One hand must be able to free and move the arm of a laboratory stand. This lever clamps the arm to its 8 mm pillar and lets go when squeezed upward. x is from the pillar's axis, heights from the arm's underside, in mm.

It turns on a 2 pin at x = 8.5, height 18.5, between cheeks 9 apart. A floor 2 high lies below it as far as x = 11.5. Above height 18.5, keep beyond x = 5.6. The arm is 20 wide, 16 inside, with a notch through both sides from x = 11.5 to 36.5, 11.5 high. A spring, 6 outside and 4.6 inside, presses down at x = 27 from a roof at height 21.5. At a length of 19.5 it gives about 10.5 N, and 12.8 N with the lever pressed. A fixed post above, ending at height 10.5, must stop the lever after 4°.

The clamp must hold 3 N at a friction of 0.2. Freeing it may take 20 N. Make 1,500 yearly.

The spring should grip harder than it pushes, so the shoe sits closer to the pivot than the spring does. The shoe is 12.5 mm below the pin and the spring 18.5 mm out: 10.5 N x 18.5 / 12.5 = 15.5 N. The pillar is squeezed on two sides, which hold 2 x 0.2 x 15.5 = 6 N against the 3 N asked.

The pad is 22 mm long and as wide as the arm, so fingers reach it from either side. Pressed at its middle it needs 12.8 x 18.5 / 15.4 = 15 N, and less farther out. Close to the pivot it would exceed 20 N.

The spring's load never comes off, and only about 1 mm of plastic surrounds the pin. I choose glass-filled nylon because it creeps little. It is injection moulded, with a slide for the pin hole. The pad is hollowed to walls of about 2 mm, except along its two sides, where ledges 4.7 mm wide and 4 mm high stay solid. These may sink a little as they cool, which does no harm, since only fingers touch them. Inside, a 3.6 mm post centres the spring and meets the stop.

CAD program (build123d, mm):

```python
"""Clamp lever."""

from math import radians, tan
from build123d import *

DRAFT = 0.75
ROD_D = 8
SLIDER_W = 20
SLIDER_H = 23.5
TRIGGER_X = (11.5, 36.5)
TRIGGER_H = 11.5
PIVOT = (8.5, 18.5)
PIVOT_D = 2
SHOE_Z = 6
SPRING_X = 27
LEVER_PEG = 9
REARWARD = Rot(X=-90)
CUT = Mode.SUBTRACT


def peg(d, start, end, draft=0.0):
    """A pin along z, d across at its start, that narrows toward its end by the draft."""
    pin = Plane((0, 0, start), z_dir=(0, 0, end - start))
    length = abs(end - start)
    return Solid.make_cone(d / 2, d / 2 - length * tan(radians(draft)), length, pin) if draft else Solid.make_cylinder(d / 2, length, pin)


def across(outline, half=60):
    """An outline of (y, z) drawn out to both sides along x."""
    return Solid.extrude(Face(Wire.make_polygon([(-half, y, z) for y, z in outline])), (2 * half, 0, 0))


def slab(size, radius, start, end, draft=DRAFT, centre=(0, 0)):
    """A rounded block along z that narrows from its start toward its end."""
    with BuildPart() as body:
        for z, less in ((start, 0), (end, abs(end - start) * tan(radians(draft)))):
            with BuildSketch(Plane((*centre, z))):
                RectangleRounded(size[0] - 2 * less, size[1] - 2 * less, radius - less)
        loft(ruled=True)
    return body.part


LEVER_X = (TRIGGER_X[0] + 1.4, TRIGGER_X[1] - 1.6)
LEVER_NOSE = [(LEVER_X[0] - 0.3, 0), (LEVER_X[0] - 0.45, 4), (ROD_D / 2 + 1, 4), (ROD_D / 2, SHOE_Z - 1), (ROD_D / 2 + 0.02, SHOE_Z + 1), (6.2, 13), (6.4, PIVOT[1] + 1), (7.3, PIVOT[1] + 2.2), (10, PIVOT[1] + 2.2),
              (LEVER_X[0] + 2, TRIGGER_H + 1), (LEVER_X[0] + 2, 0)]  # x, z; its shoe bears flat on the rod

start, end = LEVER_X
centre, (x, z) = ((start + end) / 2, 0), PIVOT
with BuildPart() as lever:
    add([slab((end - start, SLIDER_W), 1, 0, 4, centre=centre), slab((end - start - 0.2, 14.8), 1, 0, TRIGGER_H + 1.5, centre=centre)])
    add(Rot(Z=-90) * across(LEVER_NOSE) & slab((60, 3.6), 1, 0, SLIDER_H, 0.6))
    add(slab((end - start - 4.2, 10.6), 1, 2, SLIDER_H, -DRAFT, (centre[0] + 0.2, 0)), mode=CUT)
    add(Pos(SPRING_X, 0) * peg(3.6, 2, LEVER_PEG, DRAFT))
    add(Pos(x, 0, z) * REARWARD * peg(PIVOT_D + 0.1, -5, 5), mode=CUT)

result = lever.part
```
